Lower half of a 32 mm square turntable, holding its motor and sensor. Datum: centre of the underside.
- Below: M2 threads at (±12.9, ±7.5), 2 mm dowels at (14.2, -3.9) and (-14.2, 3.9), a 4 mm bore to keep clear, and a pocket 1.9 mm deep that follows the motor's flat springs and takes them and their screw heads.
- Above: a lid at z = 5, M1.6 threads at (±10.1, ±12.6).
- A 19.6 mm disc turns inside, down to z = 3.9.
- Motor frame: 12.2 x 4.8 x 2 mm, underside at z = 1.6, along y = -8.5 from x = -11.2 to 1. It is screwed from below at x = -9.6 and swings beyond x = -7.2.
- A 2 mm ball under (0, -8.5) presses it up with about 30 N. Two flat springs, 12.3 x 6.4 mm, bent 0.5 mm, push the ball from below; their two M1.6 screws stand 9.1 mm from it, 3 mm apart.
- Sensor board: 4.8 x 0.8 mm, underside at z = 1.4, at x = 6.1 from y = -8.8 to 11, earthed by an M1.6 screw at y = -6.6. Its lead leaves at +y in a 2.2 mm bush. Two wires go to the motor.

60 a year.

Five millimetres hold everything, so depths come first. A round cavity, 21 mm wide, goes down to z = 2.9 and clears the disc. The motor's seat is at 1.6 and the board's at 1.4. The ball reaches from 1.6 to -0.4, so the springs' seat is sunk 0.1 mm into the underside and they bend 0.5 mm. Between that seat and the room under the motor, 1.1 mm of floor remains.

The springs' direction is the main choice. Straight across they would cover the bore, and along the motor they would cover its screw. At 135 degrees their seat passes the bore by 0.6 mm, and their screws find 2.8 mm of metal.

It is milled from 6061-T6, from both faces, with 0.8 mm corner radii in the motor's and board's seats. The board's seat is left bare for earthing. A narrow way leads the motor's wires round the bore. The lid's screws come from below, with sunk heads, so its top needs no room for them.

The part in CadQuery (millimetres):

```python
"""Rotary housing."""

import math
import cadquery as cq


def four(x, y):
    return [(a * x, b * y) for a in (1, -1) for b in (1, -1)]


def span(size, middle=0):
    return middle - size / 2, middle + size / 2


M16, M2 = 1.6, 2
FREE = {M16: 1.8, M2: 2.2}
SINK = {M16: 3, M2: 4.2}
DOWEL_FREE = 2.02
LEAD_IN = 0.2
EDGE = 0.2
VENT_W, VENT_DEEP = 1.2, 0.4  # vent grooves run from the holes of a mating face to its edge
PAD_PROUD = 0.3
FRAME_T = 2
FRAME_W = 4.8
HINGE_X = (-8, -6.4)
FRAME_SCREW = -9.6
FRAME_TAIL = -11.2
FRAME_UNDER = PAD_PROUD + FRAME_T
HINGE_MIDDLE = sum(HINGE_X) / 2
FRAME_GRIP, FRAME_PLAY, HEAD_ROOM, STACK_ROOM, ROOM_R = 0.6, 0.2, 1.6, 0.4, 0.8  # metal under its screw's head; room beside, before and under the frame
LEAF_BEND = 0.5
SHORT_LEAF_W = 6.4
SHORT_LEAF_TIP = -1.6
SHORT_LEAF_ARM = 9.1
SHORT_LEAF_PITCH = 3
SHORT_LEAF_X, SHORT_LEAF_SCREWS = (SHORT_LEAF_TIP, SHORT_LEAF_ARM + M16), [(SHORT_LEAF_ARM, y) for y in span(SHORT_LEAF_PITCH)]
LEAF_ROOM_X, LEAF_ROOM_Y, LEAF_ROOM_R = (SHORT_LEAF_X[0] - FRAME_PLAY, SHORT_LEAF_X[1] + FRAME_PLAY), span(SHORT_LEAF_W + 2 * FRAME_PLAY), 1.6
PUSH_BALL, PUSH_PLAY = 2, 0.1  # passes those leaves' force up to the frame
STRIP_T = 0.5
BOARD_X = (-11, 8.8)
BOARD_W = 4.8
BOARD_T = 0.8
BOARD_SCREW = 6.6
READ_DROP, FIT_PLAY = 2.5, 0.04  # from every scale to the seat of its board; play of a board or scale between the walls that line it up
BOARD_SEAT_X, BOARD_SEAT_W = (BOARD_X[0] - ROOM_R / 2, BOARD_X[1] + ROOM_R / 2), BOARD_W + FIT_PLAY  # left bare of anodising, as the board's screw earths it
LEAD_D = 1.2
ROTARY = 32
HOUSING_H = 5
BORE_D = 4
ROTARY_MOUNTS = four(12.9, 7.5)
LID_SCREWS = four(10.1, 12.6)
LID_SEAT_Z = 1.2
ROTARY_DOWELS = [(14.2, -3.9), (-14.2, 3.9)]
ROTOR_Z = 4.4
CAVITY_D = 21
CAVITY_Z = 2.9
ROTARY_DRIVE = (0, -8.5)
ROTARY_BOARD_X = 6.1
RING_Z = ROTOR_Z - STRIP_T
ROTARY_LEAF_ANGLE = 135
ROTARY_BOARD_Z, FRAME_SEAT_Z = RING_Z - READ_DROP, RING_Z - FRAME_UNDER
ROTARY_LEAF_Z = FRAME_SEAT_Z - PUSH_BALL + LEAF_BEND  # the leaves' shallow seat in the housing's underside
ROTARY_LEAD_Z, ROTARY_WIRE_Z = ROTARY_BOARD_Z + BOARD_T + LEAD_D / 2, FRAME_SEAT_Z - STACK_ROOM
SLEEVE_D = 2.2
ROOM_Y = span(FRAME_W + 2 * FRAME_PLAY, ROTARY_DRIVE[1])
HOUSING_ROOMS = {
    "seat of the flexure frame": ((FRAME_TAIL, HEAD_ROOM), ROOM_Y, FRAME_SEAT_Z),
    "room under the piezo stack": ((HINGE_MIDDLE, HEAD_ROOM), ROOM_Y, ROTARY_WIRE_Z),
    "seat of the read head": (span(BOARD_SEAT_W, ROTARY_BOARD_X), [-x for x in BOARD_SEAT_X[::-1]], ROTARY_BOARD_Z),
}
WIRE_BEND = (-3.3, 4.4)  # the piezo wires' way goes round the aperture
ROTARY_WIRE_WAYS = [((ROTARY_BOARD_X - BOARD_W / 2, WIRE_BEND[1]), WIRE_BEND), (WIRE_BEND, (WIRE_BEND[0], ROOM_Y[1]))]
HOUSING_VENTS = [((x, y), (x / abs(x) * ROTARY / 2, y)) for x, y in ROTARY_MOUNTS]


def block(x, y, z, r):
    """A block between two x, two y and two z; r rounds its upright corners."""
    return (
        cq.Workplane("XY", origin=(x[0], y[0], z[0]))
        .box(x[1] - x[0], y[1] - y[0], z[1] - z[0], centered=False)
        .edges("|Z")
        .fillet(r)
    )


def groove(a, b, width, z):
    """A round-ended groove from a to b, between two z."""
    angle = math.degrees(math.atan2(b[1] - a[1], b[0] - a[0]))
    return (
        cq.Workplane("XY", origin=((a[0] + b[0]) / 2, (a[1] + b[1]) / 2, z[0]))
        .slot2D(math.dist(a, b) + width, width, angle)
        .extrude(z[1] - z[0])
    )


# A block with broken upright edges and rims, and the round cavity
housing = (
    cq.Workplane("XY")
    .box(ROTARY, ROTARY, HOUSING_H, centered=(True, True, False))
    .edges("|Z")
    .chamfer(1.5 * EDGE)
    .faces("<Z or >Z")
    .edges()
    .chamfer(EDGE)
    .cut(cq.Workplane("XY", origin=(0, 0, CAVITY_Z)).circle(CAVITY_D / 2).extrude(HOUSING_H))
)

for x, y, floor in HOUSING_ROOMS.values():
    housing = housing.cut(block(x, y, (floor, HOUSING_H), ROOM_R))
for a, b in ROTARY_WIRE_WAYS:
    housing = housing.cut(groove(a, b, VENT_W, (ROTARY_WIRE_Z, CAVITY_Z)))
for a, b in HOUSING_VENTS:
    housing = housing.cut(groove(a, b, VENT_W, (0, VENT_DEEP)))

# Seat and screw holes of the leaves, drawn with x along the leaves
leaf_seat = (
    block(LEAF_ROOM_X, LEAF_ROOM_Y, (0, ROTARY_LEAF_Z), LEAF_ROOM_R)
    .union(cq.Workplane("XY").pushPoints(SHORT_LEAF_SCREWS).circle(M16 / 2).extrude(CAVITY_Z))
    .rotate((0, 0, 0), (0, 0, 1), ROTARY_LEAF_ANGLE)
    .translate((*ROTARY_DRIVE, 0))
)
housing = housing.cut(leaf_seat)

# Upright holes and the screw heads' seats, from the underside
housing = (
    housing.copyWorkplane(cq.Workplane("XY"))
    .pushPoints([(0, 0)])
    .circle(BORE_D / 2)
    .cutBlind(CAVITY_Z)
    .pushPoints(ROTARY_MOUNTS)
    .circle(FREE[M2] / 2)
    .cutBlind(HOUSING_H)
    .pushPoints(LID_SCREWS)
    .circle(FREE[M16] / 2)
    .cutBlind(HOUSING_H)
    .pushPoints([(FRAME_SCREW, ROTARY_DRIVE[1])])
    .circle(FREE[M16] / 2)
    .cutBlind(FRAME_SEAT_Z)
    .pushPoints([ROTARY_DRIVE])
    .circle((PUSH_BALL + PUSH_PLAY) / 2)
    .cutBlind(ROTARY_WIRE_Z)
    .pushPoints([(ROTARY_BOARD_X, -BOARD_SCREW)])
    .circle(M16 / 2)
    .cutBlind(ROTARY_BOARD_Z)
    .pushPoints(LID_SCREWS)
    .circle(SINK[M16] / 2)
    .cutBlind(LID_SEAT_Z)
    .pushPoints([(FRAME_SCREW, ROTARY_DRIVE[1])])
    .circle(SINK[M16] / 2)
    .cutBlind(FRAME_SEAT_Z - FRAME_GRIP)
)

# Dowel holes with a lead-in at the top, and the way of the read head's lead
housing = (
    housing.copyWorkplane(cq.Workplane("XY", origin=(0, 0, HOUSING_H)))
    .pushPoints(ROTARY_DOWELS)
    .cskHole(DOWEL_FREE, DOWEL_FREE + 2 * LEAD_IN, 90)
    .copyWorkplane(cq.Workplane("XZ", origin=(0, ROTARY / 2, 0)))
    .pushPoints([(ROTARY_BOARD_X, ROTARY_LEAD_Z)])
    .circle(SLEEVE_D / 2)
    .cutBlind(ROTARY / 2 + BOARD_SEAT_X[0])
)

result = housing
```
